At the rear end of a hollow motor shaft, one piece must clamp the bearing, carry an encoder's magnet ring and hold a seal. Distances run rearward from the bearing's inner ring.

- Inner ring: 35 mm bore, 37.4 mm outside, 160 N thrust.
- Shaft: plain 35 mm to 0.9 mm, M35 × 0.5 thread from 1.7 to 4.4 mm.
- Standing plate round it: 41.8 mm bore, up to 2 mm. Behind that, a 56 mm dish.
- Magnet ring: 42 mm bore, 54 mm outside, 0.8 mm thick, front face at 3.1 mm. Its sensor stands 0.4 mm behind it.
- Standing boards: 44 mm bore from 5.2 mm, and another board from 9.2 mm.
- Seal 30 × 37 × 4 mm, from 4.6 mm, pressed in from the rear. It runs on a tube inside the shaft.
- Speed 2,730 rpm. 1,000 are needed yearly.

A nut does all three jobs in 8.6 mm of length. It is turned from 6061-T6 tube, with nose, pilot and thread cut in one chucking.

The 37.4 mm nose matches the bearing's inner ring, so it clamps that ring and clears the standing plate by 2.2 mm. A fine thread alone would let the magnet ring run out. The first 1.4 mm of bore is therefore a plain 35.03 mm pilot, which finds the end of the shaft's journal.

A flange of 54 × 0.8 mm backs the magnet ring, which is glued on a 41.96 mm seat. The flange starts at 2.3 mm, 0.3 mm behind the standing plate.

The seal sits in a 37 mm bore open to the rear, so it can go in after the tube. Two spanner flats, 40 mm apart, start at 4.2 mm, just behind the magnet ring, and leave 1.5 mm of wall. The last 1.6 mm of length narrows to 39 mm, with 1 mm of wall round the seal.

The model, in CadQuery:

```python
"""Encoder hub. A nut that clamps the rear bearing's inner ring, and carries the magnet ring and the tube's seal."""

from math import hypot
import cadquery as cq

EDGE = 0.3
SLIP = 0.03
GLUE = 0.04
TUBE_D = 30
REAR_BEARING = (35, 44, 5)  # 6707
TUBE_SEAL = (TUBE_D, 37, 4)  # steel-cased, in the encoder hub
Z_CARRIER = 54.6
LIP_T = 1
Z_REAR_BEARING = Z_CARRIER + LIP_T
Z_RETAINER = Z_REAR_BEARING + REAR_BEARING[2]
Z_TAIL = 65
JOURNAL_OVER = 0.9
NUT_PITCH = 0.5
HUB_NOSE_D, HUB_NOSE_L, HUB_FLANGE_T, HUB_D, HUB_FLATS, HUB_FLAT_L = 37.4, 2.3, 0.8, 42, 40, 2.8
HUB_TAIL_D, HUB_TAIL_L, Z_TUBE_SEAL = 39, 1.6, Z_TAIL + 0.2
MAGNET_RING_D = 54
NUT_D = REAR_BEARING[0]
HUB_BOX, HUB_SEAT, HUB_PILOT_L = Z_TUBE_SEAL - Z_RETAINER, HUB_NOSE_L + HUB_FLANGE_T, JOURNAL_OVER + NUT_PITCH
HUB_L = HUB_BOX + TUBE_SEAL[2]
HUB_OUTSIDE = [(HUB_NOSE_D, 0), (HUB_NOSE_D, HUB_NOSE_L), (MAGNET_RING_D, HUB_NOSE_L), (MAGNET_RING_D, HUB_SEAT), (HUB_D - GLUE, HUB_SEAT),
               (HUB_D - GLUE, HUB_L - HUB_TAIL_L, EDGE), (HUB_TAIL_D, HUB_L - HUB_TAIL_L), (HUB_TAIL_D, HUB_L, 0.2)]
HUB_INSIDE = [(NUT_D + SLIP, 0, 0.2), (NUT_D + SLIP, HUB_PILOT_L), (NUT_D, HUB_PILOT_L), (NUT_D, HUB_BOX), (TUBE_SEAL[1], HUB_BOX), (TUBE_SEAL[1], HUB_L, EDGE)]


def outline(corners):
    """Points (radius, z) round a closed section, with its chamfers."""
    points = []
    for k, (d, z, *cut) in enumerate(corners):
        if not cut:
            points.append((d / 2, z))
            continue
        for d1, z1, *_ in (corners[k - 1], corners[(k + 1) % len(corners)]):
            share = cut[0] / hypot((d1 - d) / 2, z1 - z)
            points.append((d / 2 + (d1 - d) / 2 * share, z + (z1 - z) * share))
    return points


hub = (
    cq.Workplane("XZ")
    .polyline(outline(HUB_OUTSIDE + HUB_INSIDE[::-1]))
    .close()
    .revolve(360, (0, 0, 0), (0, 1, 0))
)
flats = (
    cq.Workplane("XY", origin=(0, 0, HUB_L))
    .rarray(HUB_FLATS + 2, 1, 2, 1)
    .rect(2, HUB_D)
    .extrude(-HUB_TAIL_L - HUB_FLAT_L)
)

result = hub.cut(flats)
```
